This is the middle link of a painting robot's wrist. It joins two rotary axes that cross at 90°. Distances are from the crossing, in mm.

- Entry: it is driven by a reducer output at 46, 62 across, with eight M4 threads and a 6 mm pin hole on a 42 circle. The pin is stepped, and its 5 mm shank is pressed into this part.
- That reducer's fixed case is 74 across from 50 on, with a flange 95 across from 70. The flange's screw heads start at 66 and should be covered. The fixed neighbour begins at 78.
- Exit: it carries the next reducer at 52, with a pilot 64 across and 13 long, and eight M3 screws on a 74 circle.
- Two mitre gears, 49 across, meet at the crossing, with a smaller pair nested inside them. All are shimmed by hand after assembly. A set screw at 34 holds the larger one on the entry axis.
- A bearing, 30 across and 7 wide, sits on the entry axis from 38 to 45 and must float.
- Peak torque at the entry: 110 N m.
- Filled with grease, wiped with solvent; 200 a year.

A round elbow follows the gears closely and wipes clean. I cast it in A356 and mill the seats, because a block would lose most of its metal as chips.

The corner is cut at 45°, 3.5 mm beyond the crossing. This opening gives eyes, fingers and keys a way to the gears; four M3 threads take its cover. It doesn't let a shim be changed by itself: a gear leaves its shaft toward the crossing, where its mate stands in the way. So the exit's reducer is first drawn out with its gears, and the meshes must be set before the next link covers that reducer's screws. The elbow is 88 mm across with a 60 mm room inside, so the M3 threads of the exit have metal round them.

A 10 mm web meets the driving output. Eight M4 screws of class 12.9 hold 8 × 6,500 × 0.15 × 0.021 = 164 N m by friction, against 110. Spot faces seat hardened washers, and a 53 mm passage opposite lets a straight driver reach every screw. The web also holds the floating bearing in a 30.03 mm bore.

At the entry, a skirt 104 mm across hides the neighbour's screws and stops 1 mm short of it. Two threaded ports let new grease in and old grease out. Through the one on the entry leg, a key also reaches the set screw of the gear there.

The model, in CadQuery:

```python
"""Wrist body 2."""

import math
import cadquery as cq

SIDE = 146  # forearm's line to J5
LEAD = 0.5  # lead-in on seats and spigots
SLIP = 0.03
GRIP = 0.02  # comes off a hole that a dowel is pressed into
NOTCH_D, NOTCH_L = 2.5, 4  # zero marks: each joint has a pair, which are lined up to find the encoder's turn again
G18 = 9.73  # ports for DIN 906 R1/8 plugs
POINT = 140

MITRE_CUT = 3.5
MITRE = cq.Plane((-MITRE_CUT / math.sqrt(2), -MITRE_CUT / math.sqrt(2), 0), (1, -1, 0), (-1, -1, 0))
J4_SEAT, J5_SEAT = 68, 52  # the reducers' flanges, from the crossings
J4_OUT = SIDE - J4_SEAT - 32  # output face, from the next crossing
WEB, WEB_SPOT = 10, (9.4, 1.5)  # the wall on it, and its spot faces for hardened washers

R = 44  # at the mitre
ENTRY_END = SIDE - J4_SEAT - 1
ENTRY_R = 52
ROOM_R, ROOM_L = 30, J4_OUT - WEB  # cored radius, and its length along the entry
WAY_R = 26.5  # radius of a core that runs on through the mitre, for a straight driver

ENTRY_FACE = cq.Plane((ENTRY_END, 0, 0), (0, 1, 0), (1, 0, 0))
EXIT_FACE = cq.Plane((0, J5_SEAT, 0), (1, 0, 0), (0, 1, 0))


def mitred(first, second):
    """Two turned legs, along x and y, that meet on their mitre."""
    half = cq.Workplane("XY").polyline([(-200, -200), (200, -200), (200, 200)]).close().extrude(100, both=True)
    return first.intersect(half).union(second.cut(half))


def tapped(points, depth):
    """M3 holes that go down from the points of a workplane."""
    drill_depth = depth + 2 * 0.5
    tip = drill_depth + 1.25 / math.tan(math.radians(POINT / 2))
    hole = (
        cq.Workplane("XZ")
        .polyline([(0, 0), (1.5, 0), (1.5, -depth), (1.25, -depth), (1.25, -drill_depth), (0, -tip)])
        .close()
        .revolve(360, (0, 0, 0), (0, 1, 0))
        .val()
    )
    return points.eachpoint(lambda loc: hole.moved(loc), True)


# Outside
entry_leg = (
    cq.Workplane("XY")
    .polyline([(-R - 9, 0), (-R - 9, R), (45, R), (62, ENTRY_R), (ENTRY_END, ENTRY_R), (ENTRY_END, 0)])
    .close()
    .revolve(360, (0, 0, 0), (1, 0, 0))
)
exit_leg = cq.Workplane(EXIT_FACE).circle(R).extrude(-(J5_SEAT + R + 9))
elbow = mitred(entry_leg, exit_leg).cut(cq.Workplane(MITRE).rect(400, 400).extrude(100))

# Cored room, and the driver's way through the mitre
room = mitred(
    cq.Workplane("YZ", origin=(ROOM_L, 0, 0)).circle(ROOM_R).extrude(-(ROOM_L + ROOM_R + 9)),
    cq.Workplane(EXIT_FACE).circle(ROOM_R).extrude(-(J5_SEAT + ROOM_R + 9)),
)
way = cq.Workplane("YZ", origin=(-R, 0, 0)).circle(WAY_R).extrude(1.5 * R)
elbow = elbow.cut(room).cut(way)

# Stepped bore of the entry, with a lead-in at its mouth
hub_r = (30 + SLIP) / 2
entry_bore = (
    cq.Workplane("XY")
    .polyline([
        (ENTRY_END, 0), (ENTRY_END, 48.5 + LEAD), (ENTRY_END - LEAD, 48.5),
        (ENTRY_END - 12, 48.5), (ENTRY_END - 12, 38),
        (ENTRY_END - 28, 38), (ENTRY_END - 28, 31),
        (ENTRY_END - 31, 31), (ENTRY_END - 31, hub_r),
        (ENTRY_END - 31 - WEB, hub_r), (ENTRY_END - 31 - WEB, 0),
    ])
    .close()
    .revolve(360, (0, 0, 0), (1, 0, 0))
)

# Reducer's pilot in the exit
exit_bore = (
    cq.Workplane("XY")
    .polyline([(0, J5_SEAT), (32 + LEAD, J5_SEAT), (32, J5_SEAT - LEAD), (32, J5_SEAT - 14), (0, J5_SEAT - 14)])
    .close()
    .revolve(360, (0, 0, 0), (0, 1, 0))
)
elbow = elbow.cut(entry_bore).cut(exit_bore)

# Eight screws and a dowel in the web
web_inside = cq.Workplane(cq.Plane((ROOM_L, 0, 0), (0, 1, 0), (-1, 0, 0)))
elbow = elbow.copyWorkplane(web_inside).polarArray(21, 130, 280, 8).cboreHole(4.5, *WEB_SPOT, depth=WEB)
dowel = cq.Workplane("YZ", origin=(ROOM_L, 0, 0)).center(0, -21).circle((5 - GRIP) / 2).extrude(WEB)
elbow = elbow.cut(dowel)

# Screws of the exit and of the mitre's cap
elbow = elbow.cut(tapped(cq.Workplane(EXIT_FACE).polarArray(37, 22.5, 360, 8), 10.5))
elbow = elbow.cut(tapped(cq.Workplane(MITRE).rarray(70, 56, 2, 2), 6))

# Ports for grease, in and out
ports = (
    cq.Workplane("XY", origin=(0, 0, -R))
    .pushPoints([(31, 0), (0, 25)])
    .circle(G18 / 2)
    .extrude(R - ROOM_R + 1)
)
elbow = elbow.cut(ports)

# The zero marks on its entry and its exit
entry_notch = cq.Workplane(ENTRY_FACE).center(0, ENTRY_R).circle(NOTCH_D / 2).extrude(-NOTCH_L)
exit_notch = cq.Workplane(EXIT_FACE).center(0, R).circle(NOTCH_D / 2).extrude(-NOTCH_L)
elbow = elbow.cut(entry_notch).cut(exit_notch)

result = elbow
```
